- Holds up the low rear part of a pool robot's felt filter bag while the pump is off.
- Datum: the floor of two sockets in the belly lid, 180 mm apart. Each is 15 mm deep and 3.15 mm in bore, with three crush ribs that leave a 2.8 mm circle.
- The bag's ceiling belongs 56 mm above the datum. Inside, the bag is 228 mm wide.
- Two intake flaps nearby swing up to 51 mm and must not catch the felt.
- It carries wet felt only, but gets pushed about when the bag is emptied and rinsed.
- No sharp ends against the felt. Chlorinated water.
- One a robot, 20,000 a year.

Two legs and a bar are one piece of bent wire. I take 3 mm stainless 316: the crush ribs bite it by about 0.1 mm each, so the legs hold by a push and need no fastener.

The bar's upper side lies 56 mm above the socket floor, just under the felt, and so holds the felt 5 mm above the open flaps. Both ends of the wire are buried in the sockets, where they cannot cut the bag.

The two corners are bent to a 15 mm radius at the wire's middle. That is five times its thickness, easy for a wire former, and gives the felt a soft shoulder. The legs stand 180 mm apart, which leaves 22.5 mm between wire and felt at each side.

The part in FreeCAD (millimetres):

```python
"""Low hoop."""

import math

import FreeCAD as App
import Part
from FreeCAD import Vector

TRAY_Z = 21
BAG_Z = 80
BAG_TOWER = (56, 168)
BAG_T = 1
WIRE_D = 3
HOOP_Y = 90
HOOP_R = 15
TRAY_FLOOR_Z = TRAY_Z + 2
HOOP_H = [z - BAG_T - WIRE_D / 2 - TRAY_FLOOR_Z for z in (BAG_TOWER[1], BAG_Z)]
top = HOOP_H[1]

y = HOOP_Y - HOOP_R
z = top - HOOP_R
d = HOOP_R * math.sqrt(0.5)

path = Part.Wire([
    Part.LineSegment(Vector(0, -HOOP_Y, 0), Vector(0, -HOOP_Y, z)).toShape(),
    Part.Arc(Vector(0, -HOOP_Y, z), Vector(0, -y - d, z + d), Vector(0, -y, top)).toShape(),
    Part.LineSegment(Vector(0, -y, top), Vector(0, y, top)).toShape(),
    Part.Arc(Vector(0, y, top), Vector(0, y + d, z + d), Vector(0, HOOP_Y, z)).toShape(),
    Part.LineSegment(Vector(0, HOOP_Y, z), Vector(0, HOOP_Y, 0)).toShape(),
])
profile = Part.Wire(Part.makeCircle(WIRE_D / 2, Vector(0, -HOOP_Y, 0)))
wire = path.makePipeShell([profile], True, False)

result = wire
Part.show(result)
```
